- Holds a scanning sonar and a ballast ring under a diving hull.
- Datum: hull axis and middle plane; depths downward.
- Hull: aluminium, outside crown radius 600, lowest point at 50. Three M3 countersunk screws come through it at radius 16.8, at 30, 150 and 270°.
- Sonar: 45 mm in diameter, 80 long, on the axis, tip at 160. Its lowest 28 mm must see the full circle. A side outlet for its lead begins at 110, at 300°. It comes out for service.
- Ballast ring: steel, 157 g, top face at 120; three M3 screws from below at radius 44, at 30, 150 and 270°.
- Loads: 100 N sideways at the sonar's tip; 20 N from any side on the ring, at radius 70.
- Fresh water, 10 m deep.
- One needed a year.

Neck, clamp and ribs make a shape that would take several machined pieces, so it is one PA12 print.

A solid neck, 53 mm across, is hollowed to the hull's crown, bonded and held by the three screws. With 100 N at the tip, the bond sees 100 × 110 / 14,600 = 0.75 MPa.

Below it a sleeve with a 3.85 mm wall takes the sonar's top 26 mm and ends 4 mm above the lead's outlet. One side is split by a 1.5 mm slit, and a second, level slit frees the jaws from the neck, so a single M3 screw closes them. Printed upright, the jaws bend along the layers. The bore is 45.3 mm, 0.3 mm wider than the sonar, because its top 2 mm lie in the solid neck, above both slits, where a tight print cannot open. To take up that play the slit closes by about π × 0.3 = 0.9 mm of its 1.5.

Three ribs, 9 mm wide, lead outward to the ballast ring and end at 120, which is 12 mm above the sonar's window. Each has an upright foot 8 mm high round its hole. All seven M3 screws go into melted-in metal inserts, since threads in nylon would wear.

The part in CadQuery (millimetres):

```python
"""Sonar mount. z runs upward from the hull's middle plane, so depths are negative."""

from math import asin, cos, degrees, radians, sin
import cadquery as cq

AXIS_Z = 160  # the hull's middle plane over the sonar's tip
SPOKES = (90, 210, 330)  # bearings between the ribs; the clamp's ears take the last
BAYS = (30, 150, 270)  # bearings of the ribs, and of the screws in hull and ballast ring
HULL_R = 160
HULL_H = 100
WALL = 2.5
CROWN_R, KNUCKLE_R = 600, 20
KNUCKLE_X = HULL_R - KNUCKLE_R
CROWN_Z = HULL_H / 2 - CROWN_R
CROWN_END = degrees(asin(KNUCKLE_X / (CROWN_R - KNUCKLE_R)))
KNUCKLE_Z = CROWN_Z + (CROWN_R - KNUCKLE_R) * cos(radians(CROWN_END))
MOUNT_SCREW_SLOPE = 1.6
CLEAR = {2: 2.4, 3: 3.4, 4: 4.5, 5: 5.5}
SONAR_D, SONAR_L, SONAR_HEAD = 45, 80, 28
SONAR_PLAY = 0.3  # in the bore's diameter; the clamp takes it up
SONAR_TOP = SONAR_L - AXIS_Z
SONAR_MOUNT_D, SONAR_SLEEVE, SONAR_SLIT, SONAR_EAR, SONAR_CLAMP_AT = 53, 26, 1.5, (3, 7), (32, SONAR_TOP - 16)
SONAR_CLAMP_BEARING = SPOKES[2]
RIB_W, RIB_ROOT, RIB_FOOT, KEEL_R, KEEL_W, KEEL_T = 9, (28.5, 41), 8, 44, 11, 6
KEEL_CLEAR = 6  # the ring's underside over the window's upper edge
KEEL_TOP = SONAR_TOP - SONAR_L + SONAR_HEAD + KEEL_CLEAR + KEEL_T
FLIP = cq.Location((0, 0, 0), (1, 0, 0), 180)


def polar(r, angle):
    return r * cos(radians(angle)), r * sin(radians(angle))


def skin(slope, depth=0):
    """Radius and height of the upper shell at that slope, depth under its outside."""
    r, z, radius = (0, CROWN_Z, CROWN_R) if slope <= CROWN_END else (KNUCKLE_X, KNUCKLE_Z, KNUCKLE_R)
    return r + (radius - depth) * sin(radians(slope)), z + (radius - depth) * cos(radians(slope))


def on_shell(side, bearing, slope, depth=0):
    """A place on the upper (1) or lower (-1) shell, with z pointing out of the hull."""
    r, z = skin(slope, depth)
    tilt = slope if side > 0 else 180 - slope
    return cq.Location((0, 0, 0), (0, 0, 1), bearing) * cq.Location((r, 0, side * z), (0, 1, 0), tilt)


SONAR_JAWS = cq.Location((0, 0, 0), (0, 0, 1), SONAR_CLAMP_BEARING)
SONAR_CLAMP = SONAR_JAWS * cq.Location((SONAR_CLAMP_AT[0], -SONAR_SLIT / 2 - SONAR_EAR[0], SONAR_CLAMP_AT[1]), (1, 0, 0), 90)
KEEL_HOLES = [polar(KEEL_R, bay) for bay in BAYS]
SONAR_INSERTS = [*[on_shell(-1, bay, MOUNT_SCREW_SLOPE, -0.3) * FLIP for bay in BAYS],
                 SONAR_CLAMP * cq.Location((0, 0, -SONAR_SLIT - sum(SONAR_EAR))) * FLIP,
                 *[cq.Location((*hole, KEEL_TOP)) * FLIP for hole in KEEL_HOLES]]


def at_jaws(y, z):
    return cq.Workplane(cq.Plane(SONAR_JAWS * cq.Location((0, y, z))))


foot, top, floor = SONAR_TOP - SONAR_SLEEVE, WALL - HULL_H / 2, SONAR_TOP - 2
mount = (
    cq.Workplane("XY", origin=(0, 0, foot))
    .circle(SONAR_MOUNT_D / 2)
    .extrude(top - foot)
    .union(
        at_jaws(-SONAR_SLIT / 2 - SONAR_EAR[0], foot)
        .box(SONAR_CLAMP_AT[0] + 5, SONAR_SLIT + sum(SONAR_EAR), 2 * (SONAR_CLAMP_AT[1] - foot), centered=False)
    )  # ears
    .cut(at_jaws(0, floor - SONAR_SLEEVE).box(SONAR_MOUNT_D, SONAR_SLIT, SONAR_SLEEVE, centered=(False, True, False)))
    .cut(at_jaws(0, floor - SONAR_SLIT).box(SONAR_MOUNT_D, SONAR_MOUNT_D, SONAR_SLIT, centered=(False, True, False)))  # frees the jaws from the floor
)

rib = (
    cq.Workplane("XZ")
    .polyline([(SONAR_D / 2, top), (SONAR_D / 2, floor), (RIB_ROOT[0], floor), (KEEL_R - KEEL_W / 2, KEEL_TOP), (KEEL_R + KEEL_W / 2, KEEL_TOP),
               (KEEL_R + KEEL_W / 2, KEEL_TOP + RIB_FOOT), (RIB_ROOT[1], floor), (RIB_ROOT[1], top)])
    .close()
    .extrude(RIB_W / 2, both=True)
)
for bay in BAYS:
    mount = mount.union(rib.rotate((0, 0, 0), (0, 0, 1), bay))

mount = (
    mount.cut(cq.Workplane("XZ", origin=(0, 0, -CROWN_Z)).sphere(CROWN_R))
    .copyWorkplane(cq.Workplane(cq.Plane((0, 0, foot), (1, 0, 0), (0, 0, -1))))
    .cskHole(SONAR_D + SONAR_PLAY, SONAR_D + SONAR_PLAY + 2, 90, SONAR_SLEEVE)
    .cut(cq.Workplane(cq.Plane(SONAR_CLAMP)).circle(CLEAR[3] / 2).extrude(SONAR_EAR[0] + SONAR_SLIT / 2, both=True))
)
for place in SONAR_INSERTS:
    mount = mount.cut(cq.Workplane(cq.Plane(place)).workplane(offset=1).circle(4 / 2).extrude(-8.5))

result = mount
```
